- Needed: 1,200 a year, two to each machine.
- What it does: closes a service opening in the side of a drive housing, lets cooling air out and keeps fingers away from a turning shaft.
- The opening is 385 mm wide and 134 mm high with 10 mm corners, in a flat steel wall. Its centre is the datum.
- Four M5 press-in nuts sit in the wall at ±203.5 mm across and ±60 mm up. The wall is flat for at least 40 mm round the opening.
- About 6 m³/h of warm, filtered air leaves here under slight pressure.
- Coating powder settles on everything outside, so the air's way out must not catch what falls.
- It comes off for service with one hex key. It bears no load but a knock or a leaning hand.
- Electrostatic powder guns work close by, so the panel must be earthed, which it is through its screws.

Air must get out while falling powder and fingers stay out, which calls for louvres that open downward. On a turret press, holes, outline and louvres come from one clamping of 1.9 mm DC01 sheet, with no die of its own.

The plate is 430 x 144 mm. It laps the opening by 22.5 mm at the ends, where the screws are, and by 5 mm above and below. The four 5.5 mm holes lie about 12 mm from the edges.

Nine louvres, each 50 mm long and 5 mm high, stand in three rows. The clear gap under each is about 3.1 mm, too low for a finger. Together they open some 1,200 mm², so 6 m³/h leaves at about 1.4 m/s. The pressed louvres also stiffen the thin sheet. Powder coating follows, with both faces masked round the four holes. The screws need bare metal there to earth the panel, which could otherwise charge up and spark.

The model, in build123d:

```python
"""Side panel, drawn lying flat: y is up in use, z points out of the wall, and the origin is the opening's centre on the wall's outer face."""

from build123d import *

SIDES = (-1, 1)
SKIN = 1.9
CLEAR = {3: 3.4, 4: 4.5, 5: 5.5, 6: 6.6, 8: 9, 10: 11}
SIDE_PANEL = (430, 144)
SIDE_SCREWS = (407, 120)
LOUVRE, LOUVRE_PITCH, LOUVRE_COUNT, LOUVRE_DROP = (50, 12, 5), (129, 34), (3, 3), 4
Z = Vector(0, 0, 1)
UP = (Align.CENTER, Align.CENTER, Align.MIN)
CUT = Mode.SUBTRACT


def corners(w, h):
    return [(a * w / 2, b * h / 2) for a in SIDES for b in SIDES]


def facing(point, way, x_way=None):
    return Plane(Vector(point), x_dir=x_way, z_dir=way).location


def boss(d, points, way, length, mode=Mode.ADD):
    with Locations(*[facing(p, way) for p in points]):
        Cylinder(d / 2, length, align=UP, mode=mode)


def drill(d, points, way, depth):
    boss(d, points, way, depth, CUT)


def outline(points, plane=Plane.XY):
    return plane * Face(Wire.make_polygon(points))


l, w, h = LOUVRE
with BuildPart() as hood:  # one louvre, open below
    extrude(outline([(-w / 2, 0), (w / 2, 0), (-w / 2, h)], Plane.YZ), l / 2, both=True)
    extrude(outline([(-l / 2, 0), (l / 2, 0), (l / 2 - h, h), (h - l / 2, h)], Plane.XZ), w / 2, both=True, mode=Mode.INTERSECT)
with BuildPart() as panel:
    Box(*SIDE_PANEL, SKIN, align=UP)
    for z, mode in ((SKIN, Mode.ADD), (0, CUT)):
        with Locations((0, -LOUVRE_DROP, z)), GridLocations(*LOUVRE_PITCH, *LOUVRE_COUNT):
            add(hood.part, mode=mode)
    drill(CLEAR[5], corners(*SIDE_SCREWS), Z, SKIN)

result = panel.part
```
